Needed: the plate that carries one track's final drive on a model excavator, 600 a year. A gearmotor sits on its inboard face, and a tube with the sprocket's bearings on its outboard face. Datum: sprocket axis, x forward, z up.
- The frame's rear flange and its floor plate, 12.5 to 15.5 mm below the axis, end at x = 36.5. It is welded to both. The flange has a notch 12.2 mm high on the axis.
- Bearing tube: pilot of 16 mm on the axis, flange of 37 mm, four M3 screws on a circle of 28 mm, at 0, 90, 180 and 270 degrees. Two 6.2 mm holes in its flange take the heads of the motor's screws at x = -9.
- Gearmotor: four M3 screws from the outboard side at x = -9 and 24, z = 9 and -9. It turns the sprocket through a coupling that takes up 0.4 mm of offset.
- Housing over the motor: three M2.5 screws from inboard, at 19.6 mm radius and 85, 182 and 275 degrees from x toward z.
- Tube and motor must stay in line after welding.
- Load: 521 N of chain pull, 6.5 mm outboard of the outboard face, and 3 N m of torque.
- Wet soil.

Motor and tube must share an axis, and welding will pull whatever is welded. So I let both bear on the two faces of one flat plate. However it tilts in the weld, they tilt together. The outline is laser-cut from 3 mm S235. The pilot hole and all screw holes are then cut in one clamping on the mill, which keeps the screw patterns true to the pilot. The motor has no pilot of its own: in their 3.4 mm holes its screws let it sit up to 0.2 mm off the axis, and the coupling takes that up.

The shape is a teardrop: 23.5 mm radius round the sprocket axis, narrowing to 37 mm high at the flange. A tab of 12 x 2.5 mm enters the flange's notch and sets the height.

The chain's pull acts about 8 mm from the middle of the plate, so it bends it with 521 x 8 = 4.2 N m. The weakest section in front of the tube's flange runs through the two forward motor holes, where about 34 mm of height is left. That gives some 80 MPa. Tube and housing screw straight into the plate, and an M3 thread gets six turns in it.

The model, in CadQuery:

```python
"""Drive plate."""

from math import atan2, cos, degrees, radians, sin
import cadquery as cq

PLATE = 3.04
CLEAR = {2: 2.4, 2.5: 2.9, 3: 3.4, 4: 4.5}  # clearance holes, ISO 273
TAB_W = 12
TAB_L = 2.5
SPROCKET_X = -149.5
FRAME_REAR = -110
DRIVE_R = 23.5
DRIVE_NECK = 18.5
TUBE_PILOT_D = 16
TUBE_PCD = 28
TUBE_SCREWS = 4
TUBE_THREAD = 3
GEARBOX_HOLES, GEARBOX_THREAD = [(x, z) for x in (-9, 24) for z in (-9, 9)], 3
HOUSING_SCREW_R = 19.6
HOUSING_SCREW_ANGLES = (85, 182, 275)
HOUSING_THREAD = 2.5


def polar(radius, angle):
    return radius * cos(radians(angle)), radius * sin(radians(angle))


def ring_of(diameter, count, start=0):
    return [polar(diameter / 2, start + 360 * k / count) for k in range(count)]


DRIVE_FRONT = FRAME_REAR - PLATE - SPROCKET_X
HOUSING_HOLES = [polar(HOUSING_SCREW_R, a) for a in HOUSING_SCREW_ANGLES]
TUBE_HOLES = ring_of(TUBE_PCD, TUBE_SCREWS)


def flank_angle(front):
    """Where the teardrop's flanks leave its round end."""
    return degrees(atan2(DRIVE_NECK, front) + atan2((front**2 + DRIVE_NECK**2 - DRIVE_R**2) ** 0.5, DRIVE_R))


def teardrop(front):
    """The side outline of drive plate and housing, about the sprocket's axis."""
    touch = flank_angle(front)
    return (
        cq.Workplane("XY")
        .moveTo(*polar(DRIVE_R, touch))
        .threePointArc((-DRIVE_R, 0), polar(DRIVE_R, -touch))
        .lineTo(front, -DRIVE_NECK)
        .lineTo(front, DRIVE_NECK)
        .close()
    )


def make_drive_plate():
    """Gearmotor and bearing tube bear on its two rolled faces, so they stay in line however it pulls in welding.

    Drawn flat about the sprocket's axis: x is forward, y is up (the brief's z), and z runs through the thickness."""
    tab = (
        cq.Workplane("XY")
        .center(DRIVE_FRONT + TAB_L / 2, 0)
        .rect(TAB_L, TAB_W)
        .extrude(PLATE)
    )
    return (
        teardrop(DRIVE_FRONT)
        .extrude(PLATE)
        .union(tab)
        .faces(">Z")
        .workplane(origin=(0, 0, 0))
        .hole(TUBE_PILOT_D)
        .pushPoints(GEARBOX_HOLES)
        .hole(CLEAR[GEARBOX_THREAD])
        .pushPoints(TUBE_HOLES)
        .hole(TUBE_THREAD)
        .pushPoints(HOUSING_HOLES)
        .hole(HOUSING_THREAD)
    )


result = make_drive_plate()
```
